Between the battery and the electronics of a toy quadcopter sits a frame that keeps the cell in place and carries the flight board. Datum: craft centre on the floor, x forward, y left, z up.

- Cell: 39 x 20 x 8 mm, 10 g, centred at x -1.4, z 18.8 to 26.8. It comes in from below; its leads leave at the front. A foam pad, 14 x 10 x 2 mm, presses on it from above.
- Plug and socket, mated: x -5 to 10, centred at y 13.2, 3.4 mm wide, z 18.8 to 25.2. The socket hangs from the board and must pass down through the frame.
- Board: 36 x 30 x 0.8 mm, underside at z 29.8; 1.7 mm holes at (±15.3, ±12.7), 1.6 mm holes at (±11.8, 13.2).
- Switch under the board: 8.6 x 3.7 x 3.7 mm at (-8, -13.6).
- Shell bosses: tops at z 27.5, at (±15.3, ±17.7), for 1.4 mm screws.
- Door catch: keep x -2 to 11 free beyond y -10.4, below z 27.4.

The craft flies inverted too. Yearly need: 50,000.

One ABS moulding does both jobs: a 1 mm roof at z 27.5 to 28.5, with drafted walls hanging from it round the cell. They leave 0.3 mm at each side of the cell and 0.5 mm at each end. The right wall is interrupted for the door's catch.

The board stands on four posts, each 5 mm from a screw into the shell, so its load has a short way to go. The posts also reach below the roof, which gives a 5 mm screw 4.2 mm of depth, its point included. Two pegs on the left fit the 1.6 mm holes and let the board in one way round only.

A nest beside the cell holds the mated plug and socket. The window above it, 7.2 x 3.75 mm, lets the socket through end first. A shallow pocket in the roof takes the foam pad and leaves it 1.4 mm, a squeeze of 30%. The wall clears the switch by 0.4 mm and the ear by 0.3 mm, which is tight and relies on careful soldering.

CAD program (CadQuery, mm):

```python
"""Cradle. The bay's roof and walls, screwed to the shell beside each of the board's four posts, with a nest beside the cell for the mated plug and socket."""

import math
import cadquery as cq

SEAM = 27.5
WALL = 1
DRAFT, PIN_DRAFT = 1, 0.6
PLAY = 0.2
LIP_H = 0.5
BELLY = ((17.8, 45.4, 33.6, 3), (18.6, 47.4, 35.8, 3.5), (21, 48.8, 39.2, 3.5), (25.4, 49.4, 42.4, 3))  # height, length, width, corner
BELLY_FOOT = BELLY[0][0]
PILOT_D = 1.1
CLEAR_D = 1.6
BOSS_D = 3
LEAD_IN = 0.2
CRADLE_SCREW_AT = 17.7
POUCH_L = 36
CELL_HEAD = 3
CELL_W = 20
CELL_T = 8
CELL_X = -1.4
CELL_PLAY = 0.3
CELL_END_PLAY = 0.5
CELL_L = POUCH_L + CELL_HEAD
DOOR_TOP = BELLY_FOOT + WALL
CELL_PAD_L, CELL_PAD_W, CELL_PAD_T, CELL_PAD_R, CELL_PAD_SQUEEZE = 14, 10, 2, 2, 0.3
PAD_SEAT = DOOR_TOP + CELL_T + (1 - CELL_PAD_SQUEEZE) * CELL_PAD_T
SOCKET_X, SOCKET_Y, SOCKET_L, SOCKET_W, SOCKET_H = -5, 13.2, 8, 3.4, 6.4  # BT2.0 socket, as its envelope
PLUG_OUT = 7
PLUG_END = SOCKET_X + SOCKET_L + PLUG_OUT
ROOF, ROOF_WINDOW_AT, ROOF_WINDOW_L, ROOF_WINDOW_W, LEAD_WINDOW_X = SEAM, 14, 7.6, 17.6, 6.2
STOP_W, FIN_FOOT, STOP_FOOT, POST_FOOT, NEST_LAP = 12, 22.2, 24, 25.5, 0.7
LATCH_X = 4.5
LATCH_W = 12
BOARD_L = 36
BOARD_T = 0.8
BOARD_Z = 29.8
BOARD_HOLE_X = 15.3
BOARD_HOLE_Y = 12.7
PEG_X, PEG_Y, PEG_D, PEG_OUT = 11.8, 13.2, 1.4, 0.8
BOARD_TOP = BOARD_Z + BOARD_T
BOARD_HOLES = [(x * BOARD_HOLE_X, y * BOARD_HOLE_Y) for x in (1, -1) for y in (1, -1)]
BOARD_PEGS = [(x * PEG_X, PEG_Y) for x in (1, -1)]
CRADLE_SCREWS = [(x * BOARD_HOLE_X, y * CRADLE_SCREW_AT) for x in (1, -1) for y in (1, -1)]


def boss(z0, z1, d=BOSS_D):
    """A drafted post that is d across at z0, its free end."""
    root = d / 2 + abs(z1 - z0) * math.tan(math.radians(DRAFT))
    post = cq.Solid.makeCone(d / 2, root, abs(z1 - z0), cq.Vector(0, 0, z0), cq.Vector(0, 0, z1 - z0))
    return cq.Workplane(obj=post)


def pilot(mouth, end):
    """The cored hole for a thread-forming screw, with its lead-in."""
    way, taper = math.copysign(LEAD_IN, end - mouth), abs(end - mouth) / 2 * math.tan(math.radians(PIN_DRAFT))
    return (
        cq.Workplane("XZ")
        .polyline([(0, mouth), (PILOT_D / 2 + LEAD_IN, mouth), (PILOT_D / 2 + taper, mouth + way), (PILOT_D / 2 - taper, end), (0, end)])
        .close()
        .revolve(360, (0, 0, 0), (0, 1, 0))
    )


def fin(x0, x1, y0, y1, foot):
    """A drafted wall that hangs from the cradle's roof; the sizes hold at the roof."""
    return (
        cq.Workplane("XY", origin=((x0 + x1) / 2, (y0 + y1) / 2, ROOF))
        .rect(abs(x1 - x0), abs(y1 - y0))
        .extrude(foot - ROOF, taper=DRAFT / 2)
    )


def rounded(x, y, length, width, r, height):
    """A block with rounded corners that stands on the roof's underside."""
    return cq.Workplane("XY", origin=(x, y, ROOF)).rect(length, width).extrude(height).edges("|Z").fillet(r)


def pad_pocket(more=0):
    return rounded(
        CELL_X, 0,
        CELL_PAD_L + 2 * (CELL_PLAY + more), CELL_PAD_W + 2 * (CELL_PLAY + more), CELL_PAD_R + more,
        PAD_SEAT + more - ROOF,
    )


t, side, foot = WALL + 0.05, CELL_W / 2 + CELL_PLAY, DOOR_TOP + CELL_PLAY
rear, front = (CELL_X + way * (CELL_L / 2 + CELL_END_PLAY) for way in (-1, 1))
nest_rear, nest_front, nest_side = SOCKET_X - PLAY, PLUG_END + PLAY, SOCKET_Y + SOCKET_W / 2 + PLAY
lap, ear_d, latch_room = nest_side - PLAY - NEST_LAP, BOSS_D + 2 * (PLAY + WALL), LATCH_W / 2 + 0.5

peg = boss(BOARD_TOP + PEG_OUT, ROOF, PEG_D - 0.05).faces(">Z").edges().chamfer(0.3)

roof = cq.Workplane("XY", origin=(0, 0, ROOF))
cradle = (
    roof.center(CELL_X, 0).rect(front - rear + 2 * t, 2 * (side + t)).extrude(WALL)
    .union(roof.pushPoints([(-BOARD_HOLE_X, 0), (BOARD_HOLE_X, 0)]).slot2D(2 * CRADLE_SCREW_AT + ear_d, ear_d, 90).extrude(WALL))
    .union(roof.center(0, (nest_side + t) / 2).rect(2 * BOARD_HOLE_X, nest_side + t).extrude(WALL))
)
# the socket drops through here as the board is put on
cradle = cradle.cut(rounded(LEAD_WINDOW_X, (nest_side + side + t) / 2, SOCKET_H + 4 * PLAY, nest_side - side - t, 0.4, WALL))
for way in (-1, 1):
    cradle = cradle.cut(rounded(CELL_X + way * ROOF_WINDOW_AT, 0, ROOF_WINDOW_L, ROOF_WINDOW_W, 1.5, WALL))
cradle = (
    cradle.cut(roof.pushPoints(CRADLE_SCREWS).circle(CLEAR_D / 2).extrude(WALL))
    .union(pad_pocket(WALL))
    .cut(pad_pocket())
    .union(fin(front, front + t, -STOP_W / 2, STOP_W / 2, STOP_FOOT))  # the cell's leads pass beside it and along its foot
    .union(fin(rear - t, rear, -STOP_W / 2, STOP_W / 2, FIN_FOOT))
    .union(fin(rear + WALL, front, side, side + t, foot))
)
for x0, x1 in ((rear + WALL, LATCH_X - latch_room), (LATCH_X + latch_room, front)):
    cradle = cradle.union(fin(x0, x1, -side, -side - t, FIN_FOOT))
cradle = (
    cradle.union(fin(nest_rear - t, nest_front + t, nest_side, nest_side + t, FIN_FOOT))
    .union(fin(nest_rear - t + PLAY / 2, nest_rear, lap, nest_side + t / 2, FIN_FOOT + PLAY))
    .union(fin(nest_front, nest_front + t - PLAY / 2, side + t / 2, nest_side + t / 2, STOP_FOOT))
    .union(fin(SOCKET_X + SOCKET_L / 2, SOCKET_X + SOCKET_L / 2 + t, lap, nest_side + t / 2, DOOR_TOP + SOCKET_H + CELL_PLAY))
)
lips = (
    roof.pushPoints(CRADLE_SCREWS).circle(ear_d / 2).extrude(-LIP_H)
    .cut(roof.pushPoints(CRADLE_SCREWS).circle(ear_d / 2 - WALL).extrude(-LIP_H))
    .cut(roof.box(2 * BOARD_L, 2 * CRADLE_SCREW_AT, 4 * LIP_H))
)
cradle = cradle.union(lips)
for x, y in BOARD_HOLES:
    cradle = (
        cradle.union(boss(BOARD_Z, ROOF + WALL).translate((x, y, 0)))
        .union(boss(POST_FOOT, ROOF).translate((x, y, 0)))
        .cut(pilot(BOARD_Z, POST_FOOT).translate((x, y, 0)))
    )
for x, y in BOARD_PEGS:
    cradle = cradle.union(peg.translate((x, y, 0)))

result = cradle
```
